An air cylinder opens and shuts a gripper's comb by turning its shaft. The lever between the two is to be designed, 400 a year.

Origin: the shaft's axis, in the cylinder's plane, with the comb shut.
- Shaft: 25 mm, ground. It bends under the cylinder's force, so any hole in it should avoid the most strained fibres.
- Cylinder pin: at (-45, -97), 16 mm, running in a bush of 18 mm outside diameter. The cylinder's fork leaves a 16 mm gap.
- The cylinder's other end is at (-363, 76). It pulls with 2.0 kN and pushes with 2.2 kN.
- Along the shaft there are 66 mm to the next hanger on one side.
- The lever must not slip or work loose with shocks at every cycle, and must come off for repair.
- Dusty air.

Shocks at every cycle rule out a clamped hub, so two 10 mm cross pins tie the lever to the shaft. The push gives 2.2 kN × 107 mm = 235 N m. Over four shear planes at 12.5 mm radius that is 4.7 kN each, or 60 MPa.

The arm is 15 mm thick to enter the cylinder's fork. Pins in that plane would run into it, so the hub, 50 mm across, extends to one side and is 50 mm long. The pins sit 14 and 32 mm from the arm's middle, go right through and can be driven out. The hub still ends 23.5 mm short of the hanger. The pin holes lie at 50°, nearly across the cylinder's pull, so they open where the shaft bends least.

Where the arm leaves the hub it is 46 mm deep and sees about 34 MPa, so mild steel will do. It is milled from a block, because hub and arm differ in thickness, and zinc plated.

CAD program (build123d, mm):

```python
"""Comb lever."""

import math
from collections import namedtuple
from build123d import *

LEAD_IN = 0.5
PLUG = 14
PITCH = {3: 0.5, 4: 0.7, 5: 0.8, 6: 1, 8: 1.25, 10: 1.5, 12: 1.75, PLUG: 1.5, 16: 2, 20: 2.5, 32: 1.5}
CORE_HOLE = {3: 2.5, 4: 3.3, 5: 4.2, 6: 5, 8: 6.8, 10: 8.5, 12: 10.2, PLUG: 12.5, 16: 14, 20: 17.5, 32: 30.5}
UP, DOWN = Vector(0, 0, 1), Vector(0, 0, -1)


def polar(r, angle, centre=(0, 0)):
    return centre[0] + r * math.cos(math.radians(angle)), centre[1] + r * math.sin(math.radians(angle))


def eye(x, y, r):
    """A round that an outline wraps; a plain (x, y, r) is a corner rounded with r."""
    return x, y, r, "eye"


def tangents(rounds):
    """The outward direction of the straight that leaves each round (x, y, signed radius)."""
    pairs = zip(rounds, rounds[1:] + rounds[:1])
    return [math.atan2(b[1] - a[1], b[0] - a[0]) - math.acos((a[2] - b[2]) / math.dist(a[:2], b[:2])) for a, b in pairs]


def corner_arcs(marks, inset=0.0, z=0.0):
    """Start, middle and end of the arc at each mark; at a sharp corner the three are one."""
    if len(marks) == 1:
        return [[Vector(*polar(marks[0][2] - inset, a, marks[0]), z) for a in (0, 180, 360)]]
    out = tangents([(m[0], m[1], m[2] if len(m) == 4 else 0) for m in marks])
    arcs = []
    for k, (x, y, r, *is_eye) in enumerate(marks):
        turn = (out[k] - out[k - 1]) % math.tau
        if not is_eye:
            turn = (turn + math.pi) % math.tau - math.pi
            r = math.copysign(r, turn)
            back, mid = r / math.cos(turn / 2), out[k - 1] + turn / 2
            x, y = x - back * math.cos(mid), y - back * math.sin(mid)
        reach, angles = r - inset, (out[k - 1], out[k - 1] + turn / 2, out[k])
        if r == 0 or reach * turn <= 0:
            reach, angles = reach / math.cos(turn / 2), [angles[1]] * 3
        arcs.append([Vector(x + reach * math.cos(a), y + reach * math.sin(a), z) for a in angles])
    return arcs


def outline(marks, inset=0.0, z=0.0):
    """A face of straights and tangent arcs through corners and eyes, given anticlockwise."""
    if len(marks) == 1:
        return Face(Wire.make_circle(marks[0][2] - inset, Plane((*marks[0][:2], z))))
    arcs, edges = corner_arcs(marks, inset, z), []
    for arc, following in zip(arcs, arcs[1:] + arcs[:1]):
        if arc[0] != arc[1]:
            edges.append(Edge.make_three_point_arc(*arc))
        edges.append(Edge.make_line(arc[2], following[0]))
    return Face(Wire(edges))


def rod(d, low, high, at=(0, 0)):
    return Solid.make_cylinder(d / 2, high - low, Plane((*at, low)))


def turned(profile):
    """A solid of revolution about Z from (radius, z) points."""
    return Solid.revolve(Face(Wire.make_polygon([(r, 0, z) for r, z in profile])), 360, Axis.Z)


Bore = namedtuple("Bore", "at along d depth kind")


def bores(kind, points, along, d, depth):
    return [Bore(Vector(p), Vector(along), d, depth, kind) for p in points]


def tap_drill_depth(hole):
    return hole.depth + 3 * PITCH[hole.d]


def bore_solid(hole):
    r, depth = hole.d / 2, hole.depth
    if hole.kind == "tap":
        core, deep = CORE_HOLE[hole.d] / 2, tap_drill_depth(hole)
        profile = [(0, 0), (r, 0), (r, depth), (core, depth), (core, deep), (0, deep + 0.6 * core)]
    elif hole.kind == "sink":
        profile = [(0, 0), (r, 0), (0, r)]
    elif hole.kind == "seat":
        profile = [(0, 0), (r + LEAD_IN, 0), (r, LEAD_IN), (r, depth), (0, depth)]
    else:
        profile = [(0, 0), (r, 0), (r, depth), (0, depth + (0 if hole.kind == "flat" else 0.6 * r))]
    return Location(Plane(hole.at, z_dir=hole.along)) * turned(profile)


def machine(part, holes):
    """Cuts the holes from the part that is being built, those of one kind and size together."""
    for size in dict.fromkeys((h.kind, h.d, tuple(h.along)) for h in holes):
        add([bore_solid(h) for h in holes if (h.kind, h.d, tuple(h.along)) == size], mode=Mode.SUBTRACT)


COMB_SHAFT = 25
LEVER_TIP = (-45, -97)
LEVER_T = 15
LEVER_HUB = 25
LEVER_HUB_LENGTH, LEVER_PINS, CROSS_PIN = 50, (-32, -14), (10, 50)  # the cylinder's full push puts 60 MPa on the lever's two cross pins
LEVER_PIN_ANGLE = 50  # the lever's pins lie across the cylinder's pull, so that their holes open where the shaft bends least
CLEVIS_BUSH = 18
LEVER_OUTLINE, LEVER_BACK = [eye(0, 0, LEVER_HUB), eye(*LEVER_TIP, 17)], LEVER_T / 2 - LEVER_HUB_LENGTH
lever_seats = bores("seat", [(0, 0, LEVER_T / 2)], DOWN, COMB_SHAFT, LEVER_HUB_LENGTH + 0.5) + bores("seat", [(*LEVER_TIP, LEVER_T / 2)], DOWN, CLEVIS_BUSH, LEVER_T + 1)
lever_pin_holes = bores("ream", [(*polar(LEVER_HUB, LEVER_PIN_ANGLE), z) for z in LEVER_PINS], polar(-1, LEVER_PIN_ANGLE), CROSS_PIN[0], 2 * LEVER_HUB + 1)

with BuildPart() as lever:
    extrude(outline(LEVER_OUTLINE, 0, -LEVER_T / 2), LEVER_T, dir=UP)
    add(rod(2 * LEVER_HUB, LEVER_BACK, -LEVER_T / 2))
    machine(lever, lever_seats + lever_pin_holes)

result = lever.part
```
